Both lift cylinders of a forklift mast stand on one cross-member. Take x rearward from the back of the moving mast's ties, y from the mast's centre line, and z = 0 at the face the cylinders stand on.

The cross-member must:
- span between two upright gussets with inner faces at y = ±316, which reach back to x = 105, and be fixed to them for good;
- stay behind x = 0, where the moving ties pass;
- carry a cylinder at x = 50, y = ±275, each pressing down with 20 kN at relief pressure;
- let each cylinder's 32 mm spigot through, and leave its 50 mm shoulder a seat;
- hold a height encoder on top by two M5 screws at x = 50, y = −50 and −120.

The truck works indoors. One per truck, 200 a year.

Each cylinder stands 41 mm from a gusset, so the bar is short in bending but heavily loaded. Taken as simply held at its ends, it sees 20 kN × 41 mm = 820 N m at the cylinder holes. There a 100 mm wide bar is down to 67 mm. At 25 mm thickness the stress is 117 MPa, a third of S355's yield. At 15 mm it would be 325 MPa, which leaves almost nothing.

The plate runs from x = 5 to 105. That clears the moving ties by 5 mm and ends flush with the gussets. Its 632 mm length fits between them, where it is welded.

The outline and the 32.6 mm spigot holes are laser-cut. The holes leave 0.3 mm all round the spigot and a ring about 8 mm wide under the shoulder. The two encoder holes are tapped M5. The edges of the outline and of the spigot holes are brushed round by 0.3 mm.

The model, in CadQuery:

```python
"""Cylinder tie. x is 135 more here than in the brief: the back of the moving ties lies at x = 135."""

import cadquery as cq

SIDES = LEFT, RIGHT = -1, 1
SLAB = 25
EDGE_BREAK = 0.3  # pieces too long to tumble have the cut edges that a hand meets brushed round; drawn as a chamfer
MAST_Y = 331
WEB_T = 15
WEB_X = 240
TIE_X = 140
TIE_Y = MAST_Y - WEB_T
DRAW_WIRE, DRAW_WIRE_PITCH = (185, -85), 70
CYLINDER_X = 185
CYLINDER_Y = 275
ROD_D = 32

result = (
    cq.Workplane("XY")
    .center((TIE_X + WEB_X) / 2, 0)
    .rect(WEB_X - TIE_X, 2 * TIE_Y)
    .extrude(-SLAB)
    .faces(">Z")
    .workplane(origin=(0, 0, 0))
    .pushPoints([(CYLINDER_X, s * CYLINDER_Y) for s in SIDES])
    .hole(ROD_D + 0.6)
    # the outline and the rod holes are broken on both faces, the small draw-wire holes are left sharp
    .faces("<Z or >Z")
    .edges()
    .chamfer(EDGE_BREAK)
    .faces(">Z")
    .workplane(origin=(0, 0, 0))
    .pushPoints([(DRAW_WIRE[0], DRAW_WIRE[1] + s * DRAW_WIRE_PITCH / 2) for s in SIDES])
    .hole(5)
)
```
